Six cables run through a steel tube under the deck of a battery cart, from the control box to the drives. The tube's mouths are sawn edges, and the cart shakes on rough concrete. Design the piece that closes each mouth.
- Tube inside: 74 x 114 mm, corner radius 3.
- Cables, across and up from the tube's middle, where they must line up with their bends outside: 6 mm at (-22, 0); 8 mm at (0, 0) and (22, 0); 10 mm power leads at (-22, -38) and (0, -38); 6 mm at (22, -38).
- No cable may touch steel or another cable.
- Indoor dust and oil mist, 5 to 40 °C.
- 120 a year.

The cables must be held apart and off a sharp edge, so the piece is soft and fills the whole mouth. NBR sheet, 8 mm thick, gives each cable a land to lie on where a thin sheet would be an edge itself. NBR stands the oil mist here; EPDM would swell and soften in mineral oil. The outline is the tube's inside, 74 x 114 mm with 3 mm corners, so it sits without play and can be glued in.

Each hole has its cable's own diameter, which stops rattling. The least rubber between a cable and the tube is 10 mm, beside the left power lead, and between two cables 12 mm. The holes are closed, so cables are threaded through before their ends are fitted with plugs or lugs. At 120 a year the shape is laser-cut from sheet and needs no mould.

The model, in FreeCAD:

```python
"""Rear duct plug, cut from NBR sheet, which stands oil mist."""

import FreeCAD as App
import Part
from FreeCAD import Vector

duct_w, duct_h, duct_wall, duct_plug_t = 80, 120, 3, 8
rear_ways = {"left brake": (-22, 0, 6), "left drive": (0, 0, 8), "right drive": (22, 0, 8),
             "minus": (-22, -38, 10), "plus": (0, -38, 10), "right brake": (22, -38, 6)}
ways = rear_ways

plug_w, plug_h = duct_w - 2 * duct_wall, duct_h - 2 * duct_wall
plug = Part.makeBox(plug_w, plug_h, duct_plug_t, Vector(-plug_w / 2, -plug_h / 2, 0))
corners = [e for e in plug.Edges if e.BoundBox.ZLength > duct_plug_t / 2]
plug = plug.makeFillet(duct_wall, corners)
for x, y, d in ways.values():
    plug = plug.cut(Part.makeCylinder(d / 2, duct_plug_t + 2, Vector(x, y, -1)))

result = plug
Part.show(result)
```
